Steel support plates are screwed to the faces of a cast-resin transformer, and the resin itself is too brittle to be threaded. This part gives each screw its thread; eight per transformer make 48,000 a year. Measured from the resin's face, where the part ends flush, the plate is 2.5 mm thick and the lock washer 0.9 mm, under an M4 × 10 screw. The part's axis runs square to the face, 10 mm from the side of a live coil, with 26 mm of depth available.

A cable pushing on the transformer pulls each screw with about 50 N, and tightening tries to turn the part. Liquid resin is poured round it while a screw holds it against the mould.

Liquid resin would creep into an open thread, so the hole is blind and the holding screw closes its mouth. Brass turns and taps quickly, which counts at 48,000 a year, and the part is finished from bar in one set-up.

The plate screw enters 10 - 2.5 - 0.9 = 6.6 mm, or 1.65 diameters. Tapping 9 mm deep in a 10.5 mm hole gives full thread past its tip and leaves 3.9 mm below it.

At 6 mm outside, the insert keeps 7 mm of resin to the coil. Its 14 mm length leaves a solid floor of 2.5 mm under the drill's point.

A groove 2 mm wide and 0.5 mm deep near the inner end fills with resin and holds against the pull. The knurl that resists turning is drawn as its outside diameter. The inner edge has a 0.3 mm chamfer.

The part in OpenSCAD (millimetres):

```openscad
// Mounting insert.

$fn = 96;

INSERT_D = 6;
INSERT_L = 14;
INSERT_THREAD = 4;
INSERT_TAPPED = 9;
INSERT_DRILLED = 10.5;

// anchors the insert in the resin
GROOVE_W = 2;
GROOVE_DEPTH = 0.5;
GROOVE_AT = 2;
CHAMFER = 0.3;

TAP_DRILL = [[4, 3.3], [5, 4.2]];  // [thread, drill]
DRILL_POINT = 118;

eps = 0.01;

// The outside of the insert, from z = 0 downward; the resin grips its knurl and groove.
module stud(d, length) {
    difference() {
        rotate_extrude()
            polygon([
                [0, -length],
                [d / 2 - CHAMFER, -length],
                [d / 2, CHAMFER - length],
                [d / 2, 0],
                [0, 0]
            ]);

        // groove
        translate([0, 0, GROOVE_AT - length])
            rotate_extrude()
                translate([d / 2 - GROOVE_DEPTH, 0])
                    square([GROOVE_DEPTH + 1, GROOVE_W]);
    }
}

// A drilled hole from z = 0 downward, with its point and thread.
module blind_hole(d, depth, thread = 0, tapped = 0) {
    rotate_extrude()
        polygon([
            [0, eps],
            [0, -depth - d / 2 / tan(DRILL_POINT / 2)],
            [d / 2, -depth],
            [d / 2, eps]
        ]);

    if (thread > 0)
        translate([0, 0, -tapped])
            cylinder(d = thread, h = tapped + eps);
}

module insert() {
    difference() {
        stud(INSERT_D, INSERT_L);
        blind_hole(lookup(INSERT_THREAD, TAP_DRILL), INSERT_DRILLED, INSERT_THREAD, INSERT_TAPPED);
    }
}

insert();
```
